The control head of our truck needs a flat facing that carries the keypad and covers the front of the plastic housing. The housing's front is flat over 59 mm of width, from y = 9 to 213, measured up from the head's lower end on its centre line; its edges round off beyond that.

All holes in the housing lie on the centre line: 5.5 mm at y = 34 and 112 for the M5 screws that hold the head to its arm, 16.4 mm at y = 64 for a key switch with a 21 mm bezel, and 8 mm at y = 153 for the keypad's lead. The self-adhesive keypad measures 48 x 62 mm and is centred at y = 165. Loads are fingertips and the clamping of screws and switch. It is handled all day, indoors. Quantity: 400 a year.

Nothing here needs a third dimension, so the facing is a plate cut by router from 3 mm grey ABS sheet. At 400 a year that avoids a mould, and a changed hole is only a changed cutting file. A laser would leave a melted, raised edge where hands touch the panel, and ABS gives off hydrogen cyanide when it burns.

It is 58 mm wide and runs from y = 19 to 203, inside the housing's flat area, so no edge overhangs the rounded rim. The upper corners have a 5 mm radius and the lower ones 22 mm. The keypad ends at y = 196, which leaves 7 mm of panel above it and 5 mm on each side.

The four holes repeat the housing's: two of 5.5 mm, one of 16.4 mm and one of 8 mm. The head's own screws and the key switch clamp the panel, so it needs no fixings of its own. The 8 mm hole lies under the keypad and disappears once that is stuck on.

The part in build123d (millimetres):

```python
"""Head panel."""

from build123d import *

CLEAR = {3: 3.4, 4: 4.5, 5: 5.5, 6: 6.6, 8: 9, 10: 11}  # ISO 273 medium
HEAD_SCREW_UPS, KEY_UP, KEYPAD_UP, PANEL_T = (34, 112), 64, 165, 3


def circles(points, d, mode=Mode.SUBTRACT):
    with Locations(*points):
        Circle(d / 2, mode=mode)


def outline(points, r=0):
    """A polygon whose corners are rounded by r, or by a third number of their own."""
    with BuildSketch(mode=Mode.PRIVATE) as flat:
        with BuildLine():
            Polyline([p[:2] for p in points], close=True)
        make_face()
        for p in points:
            if radius := p[2] if len(p) > 2 else r:
                fillet(flat.vertices().sort_by_distance((*p[:2], 0))[0], radius)
    face = flat.face()
    return face if face.normal_at().Z > 0 else -face


def mirrored(half):
    return [*half, *[(-p[0], *p[1:]) for p in reversed(half)]]


with BuildPart() as panel:
    with BuildSketch():
        add(outline(mirrored([(29, 203, 5), (29, 19, 22)])))
        circles([(0, up) for up in HEAD_SCREW_UPS], CLEAR[5])
        circles([(0, KEY_UP)], 16.4)
        circles([(0, KEYPAD_UP - 12)], 8)
    extrude(amount=PANEL_T)

result = panel.part
```
